This frame holds the four gear motors of a small indoor rover and carries its deck; we need 1,000 a year and can't pay for dies. From the floor under the rover's middle, the axles lie 34 mm up and 82.5 mm ahead and behind, and each 22.5 mm wide gearbox bears on the frame 50.5 mm from the centre plane, sloping up inward at 45° to a height of 76 mm; along it from the 5.4 mm shaft come a 4 mm peg at 11 mm, two M3 bolts 17.5 mm apart at 20.5 mm, and a 4.6 mm square hook at 30.8 mm. M3 deck posts stand 78.5 mm up on 87 mm across by 70 mm along, grommets for 8 mm holes sit on 56 x 70 mm, the middle 82 mm must clear the floor by 40 mm, and each tyre, centred 70.5 mm out, brings 4.3 N upward and 2.2 N sideways.

Four shafts must line up, so one piece holds them all: 1 mm DC01 steel, laser-cut, with two bends, then powder coated against rust. No die of its own is needed.

The side walls run down into four legs, each 22.5 mm wide like the gearbox and sloping with it. The flat top therefore needs only 109 mm of length, although the axles are 165 mm apart. Between the legs the sill stays 56.7 mm above the floor.

Each leg has an 8.5 mm hole for the shaft, 4.6 mm for the peg and an 8 mm square window for the hook. The bolts lie near the leg's edges, so round ears of 4.2 mm radius carry their holes.

The weakest section is beside the window, where 14.5 mm is left. The tyre bends it with 4.3 x 19.5 + 2.2 x 56 = 207 N mm, which gives 86 MPa. Even soft DC01 yields only at about 140 MPa.

The part in build123d (millimetres):

```python
"""Lower body."""

import math
from build123d import *

SHEET = 1
BEND_R = 1  # inside radius of every bend
BEND_OUT = BEND_R + SHEET
M3_HOLE = 3.4
SLOT_W = 3
EDGE_R = 2  # corners that hands meet
WHEELBASE = 165
TYRE_D = 68
AXLE_Z = TYRE_D / 2
LEG_SLOPE = 45
BODY_TOP, BODY_W, BODY_L = 78.5, 103, 109
SILL_Z, ARCH_R = 56.7, 18
LEG_W, LEG_END, LEG_EAR_R = 22.5, 8, 4.2
LEG_WINDOW = 8  # clears the motor strap's hook
SHAFT_HOLE, PEG_HOLE = 8.5, 4.6
WALL_SLOT_Z, WALL_SLOT_L, WALL_SLOT_PITCH = 66.8, 28.5, 38.5
POST_PITCH, GROMMET_PITCH = (87, 70), (56, 70)
COLLAR_END = 36
HOOK_X = 30.8
BOLT_X = 20.5
BOLT_PITCH = 17.5
PEG_X = 11
GROMMET_HOLE = 8


def sin(angle):
    return math.sin(math.radians(angle))


def cos(angle):
    return math.cos(math.radians(angle))


def tan(angle):
    return math.tan(math.radians(angle))


def on_leg(along, across):
    """The y and z of a point on a rear leg: along it from the axle, and across it upward."""
    return (WHEELBASE / 2 - along * cos(LEG_SLOPE) + across * sin(LEG_SLOPE), AXLE_Z + along * sin(LEG_SLOPE) + across * cos(LEG_SLOPE))


def corners_at(sketch, *points):
    """The corners of a sketch that lie at these points."""
    return [min(sketch.vertices(), key=lambda v: math.dist((v.X, v.Y), p)) for p in points]


def folded(*points):
    """The section of a sheet that is folded along this middle line."""
    with BuildSketch() as section:
        with BuildLine():
            FilletPolyline(*points, radius=BEND_R + SHEET / 2)
        trace(line_width=SHEET)
    return section.sketch


def channel(width, top, bottom):
    """The section of a channel that is open downward, by its outer sizes."""
    x, z = (width - SHEET) / 2, top - SHEET / 2
    return folded((-x, bottom), (-x, z), (x, z), (x, bottom))


with BuildPart() as body:
    extrude(Plane.XZ * channel(BODY_W, BODY_TOP, 0), amount=WHEELBASE, both=True)
    with BuildSketch(Plane.YZ) as side:
        toes = [on_leg(-LEG_END, LEG_W / 2), on_leg(-LEG_END, -LEG_W / 2)]
        arch = (toes[1][0] - (SILL_Z - toes[1][1]) / tan(LEG_SLOPE), SILL_Z)
        Polygon((0, SILL_Z), arch, toes[1], toes[0], on_leg(COLLAR_END, LEG_W / 2), (BODY_L / 2, BODY_TOP - BEND_OUT), (BODY_L / 2, BODY_TOP), (0, BODY_TOP), align=None)
        fillet(corners_at(side, arch), ARCH_R)
        fillet(corners_at(side, *toes), EDGE_R)
        with Locations(*[on_leg(BOLT_X, k * BOLT_PITCH / 2) for k in (-1, 1)]):
            Circle(LEG_EAR_R)
            Circle(M3_HOLE / 2, mode=Mode.SUBTRACT)
        with Locations(on_leg(0, 0)):
            Circle(SHAFT_HOLE / 2, mode=Mode.SUBTRACT)
        with Locations(on_leg(PEG_X, 0)):
            Circle(PEG_HOLE / 2, mode=Mode.SUBTRACT)
        with Locations(on_leg(HOOK_X, 0)):
            Rectangle(LEG_WINDOW, LEG_WINDOW, rotation=-LEG_SLOPE, mode=Mode.SUBTRACT)
        with Locations((WALL_SLOT_PITCH / 2, WALL_SLOT_Z)):
            SlotOverall(WALL_SLOT_L, SLOT_W, mode=Mode.SUBTRACT)
        mirror(about=Plane.YZ)
    extrude(amount=BODY_W, both=True, mode=Mode.INTERSECT)
    with Locations((0, 0, BODY_TOP)):
        with GridLocations(*POST_PITCH, 2, 2):
            Hole(M3_HOLE / 2, SHEET)
        with GridLocations(*GROMMET_PITCH, 2, 2):
            Hole(GROMMET_HOLE / 2, SHEET)

result = body.part
```
